Please design the port propeller of a twin-screw survey boat, 100 a year. Seen from astern it turns anticlockwise to drive ahead. It must also work astern, because the boat steers and stops by reversing.

Duty: 100 N at rest, at 3,400 rpm, from a motor rated at 1.1 N m with a 1.6 N m peak.

Datum: the shaft's shoulder, distances aft.
- A washer, 24 mm across, fills 0 to 2.
- The shaft's seat is 8 mm, up to 30. An M8 thread follows, with a nut 33 mm across that should bear at 32.
- A 3 mm slotted spring pin, 20 long, crosses the shaft at 8. Outside the shaft it springs open to as much as 3.5 mm. It may carry torque but no clamping force.
- The fixed housing ends at 4. It is 33 mm across there, with a 27.1 mm bore.
- The surrounding duct's bore has a radius of 58.5 at 19.

Fishing line must not find its way into the housing. Expect sand and twigs.

A hundred of this hand a year doesn't justify a mould with twisted blades, so it is sintered from PA12 powder with its axis upright.

Three blades of 60 mm pitch advance 3.4 m/s at 3,400 rpm. At 113 mm across they clear the duct by 2 mm. The estimate is 1.0 N m for the 100 N, still to be tested. The section is two equal arcs between round 1.2 mm edges, so it works alike both ways. At the hub it is about 4.7 mm thick. A third of the thrust on each blade gives roughly 18 MPa there.

The hub is clamped between washer and nut. Its slot leaves at least 0.25 mm behind the pin's sprung ends, so the pin only drives. At 1.6 N m the nylon sees about 6 MPa.

A nose 26 mm across enters the housing's bore, and the full hub starts 2 mm behind the housing. Line meets a stepped gap, 0.55 mm wide round the nose; a nose of 24.8 mm would leave 1.2 mm open. The pin's slot is 22 mm long, which leaves 1 mm beyond each end of the pin and almost 2 mm of whole rim outside it. A slot of 26 mm would cut two notches 3.8 mm wide through the rim, which can catch line and wind it in.

Most fishing line is thinner than 0.55 mm and can still creep in, so the propeller must come off for a look after work in fished water. That falls short of the brief, and a sintered nose can't run close enough to shut out thin line. The lead engineer must choose: accept the look, or have a rubbing seal added to the housing, which sand will wear.

The model, in FreeCAD:

```python
"""Port propeller. Three blades of constant pitch, left-handed.

The shaft's axis is x, which points aft; the shaft's shoulder lies at x = -76.
"""

import math
import FreeCAD as App
import Part
from FreeCAD import Vector

TAIL_R = 16.5
TAIL_X = -72
SHAFT_THREAD = (8, 15)
PIN_D = 3
PIN_FREE_D = 3.5
PIN_L = 20
PROP_X, PROP_L, PROP_R, PROP_PITCH, BLADES = TAIL_X + 2, 26, 56.5, 60, 3  # 105 N and 1.0 N m at the bollard, at 3400 rpm
PROP_NOSE = (13, 4)  # radius and length of the nose; its front 2 mm lie inside the housing, whose bore is 27.1 across
PROP_PIN_X = PROP_X + 2
PIN_FLOAT = 0.5
BLADE_ROWS = [(9, 21, 5.2), (22, 30, 4.3), (36, 39, 3.2), (48, 38, 2.5), (58, 26, 2)]  # radius, chord, thickness
BLADE_EDGE = 1.2  # thickness of the rounded leading and trailing edges


def x_cylinder(radius, start, end):
    """A cylinder about the x axis; its seam lies at -z, clear of the blades."""
    return Part.makeCylinder(radius, end - start, Vector(end, 0, 0), Vector(-1, 0, 0))


SIDES = (-1, 1)


def blade_section(chord, thick):
    """Two arcs between round edges: it works alike ahead and astern."""
    x, y = (chord - BLADE_EDGE) / 2, BLADE_EDGE / 2
    edges = []
    for s in SIDES:
        edges.append(Part.Arc(Vector(-s * x, s * y, 0), Vector(0, s * thick / 2, 0), Vector(s * x, s * y, 0)).toShape())
        edges.append(Part.Arc(Vector(s * x, s * y, 0), Vector(s * chord / 2, 0, 0), Vector(s * x, -s * y, 0)).toShape())
    return Part.Wire(edges)


middle, (nose_r, nose_l) = PROP_X + PROP_L / 2, PROP_NOSE

sections = []
for r, chord, thick in BLADE_ROWS:
    section = blade_section(chord, thick)
    section.rotate(Vector(0, 0, 0), Vector(0, 0, 1), 90 - math.degrees(math.atan(PROP_PITCH / (2 * math.pi * r))))
    section.translate(Vector(middle, 0, r))
    sections.append(section)
blade = Part.makeLoft(sections, True, False, False, 8)
blade = blade.common(x_cylinder(PROP_R, -200, 200))

nose = x_cylinder(nose_r, PROP_X - nose_l, PROP_X)
hub = x_cylinder(TAIL_R, PROP_X, PROP_X + PROP_L)
blades = [blade.rotated(Vector(0, 0, 0), Vector(1, 0, 0), k * 360 / BLADES) for k in range(BLADES)]
prop = hub.fuse(nose).multiFuse(blades).removeSplitter()

prop = prop.cut(x_cylinder(SHAFT_THREAD[0] / 2 + 0.1, -200, 200))

# slot for the drive pin; it ends inside the nose, so that the rim stays whole
slot_w, slot_l = PIN_FREE_D + 0.3, PIN_L + 2
slot_end = PROP_PIN_X + PIN_D / 2 + PIN_FLOAT
prop = prop.cut(Part.makeBox(10, slot_w, slot_l, Vector(slot_end - 10, -slot_w / 2, -slot_l / 2)))

result = prop.removeSplitter()
Part.show(result)
```
